A robot's fixed pedestal stands on the steel bed of a milling cell. This part joins the pedestal's drum to the bed. Sizes are from the robot's upright axis.

- Bed: twelve M16 threads on a 610 mm circle, the first at 18° and then every 30°. Two 12 mm pins stand on the same circle at 93° and 273°.
- Drum: steel, 530 mm outside, wall 10 mm. Four ribs inside it have feet that reach in to a radius of 227 mm.
- Keep at least 400 mm open in the middle for hands and a cable loop.
- Nothing may stand out beyond 700 mm diameter.
- Load: 560 kg of weight; in a crash, 15 kN m of tilt and 17 kN m of twist.
- The joint to the bed must be flat after the pedestal is finished.
- Chips and coolant mist.
- 150 a year.

The drum is steel and must be joined all round, so the flange is S355 and is welded to it. A flat ring is laser-cut from 20 mm plate with its bore and bolt holes.

Tilt pulls each bolt with 4 x 15,000 / (12 x 0.61) = 8.2 kN. The bolts stand 40 mm outside the drum. Each bends a strip about 139 mm wide, and at 19.5 mm thickness that gives 37 MPa.

The outside is 650 mm, which leaves 20 mm from bolt centre to rim. The 450 mm bore leaves a 30 mm ledge inside the drum for the weld and the ribs' feet.

Welding warps a ring, so 0.5 mm is ground off the sole afterwards; that is why 19.5 mm remain. The bolt holes are 17.5 mm, and the two 12 mm pin holes are drilled and reamed once the sole is ground, and set the position. The rim has a 1.5 mm chamfer on both sides.

The part in build123d (millimetres):

```python
"""Base flange."""

import math
from build123d import *

EDGE = 0.5
SKIM = 1
RIM_EDGE = SKIM + EDGE  # chamfer on the outer rim, top and bottom
CLEARANCE = {3: 3.4, 4: 4.5, 5: 5.5, 6: 6.6, 8: 9, 10: 11, 12: 13.5, 16: 17.5}
COUNTERBORE = {4: 8, 5: 10, 6: 11, 8: 15, 10: 18, 12: 20, 16: 26}


def polar(radius, angle):
    return radius * math.cos(math.radians(angle)), radius * math.sin(math.radians(angle))


def bolt_circle(diameter, count, start=0):
    return [polar(diameter / 2, start + 360 * k / count) for k in range(count)]


BASE_D = 650
BASE_HOLE = 450
BASE_T = 20
SOLE = 0.5
FLOOR_BOLTS, FLOOR_DOWELS = bolt_circle(610, 12, 18), bolt_circle(610, 2, 93)


def spread(place, points, turned=Location()):
    return [place * Pos(x, y) * turned for x, y in points]


UP, DOWN = (Align.CENTER, Align.CENTER, Align.MIN), (Align.CENTER, Align.CENTER, Align.MAX)


def disc(diameter, bottom, top, mode=Mode.ADD):
    with Locations((0, 0, bottom)):
        Cylinder(diameter / 2, top - bottom, align=UP, mode=mode)


def drill(place, points, diameter, depth):
    with Locations(*spread(place, points)):
        Cylinder(diameter / 2, depth, align=DOWN, mode=Mode.SUBTRACT)


def screw_holes(place, points, size, depth, sunk=0):
    drill(place, points, CLEARANCE[size], depth)
    if sunk:
        drill(place, points, COUNTERBORE[size], sunk)


def level(z):
    return Pos(0, 0, z)


with BuildPart() as flange:
    disc(BASE_D, SOLE, BASE_T)
    chamfer(edges().filter_by(GeomType.CIRCLE), RIM_EDGE)
    disc(BASE_HOLE, 0, BASE_T, Mode.SUBTRACT)
    screw_holes(level(BASE_T), FLOOR_BOLTS, 16, BASE_T)
    drill(level(BASE_T), FLOOR_DOWELS, 12, BASE_T)

result = flange.part
```
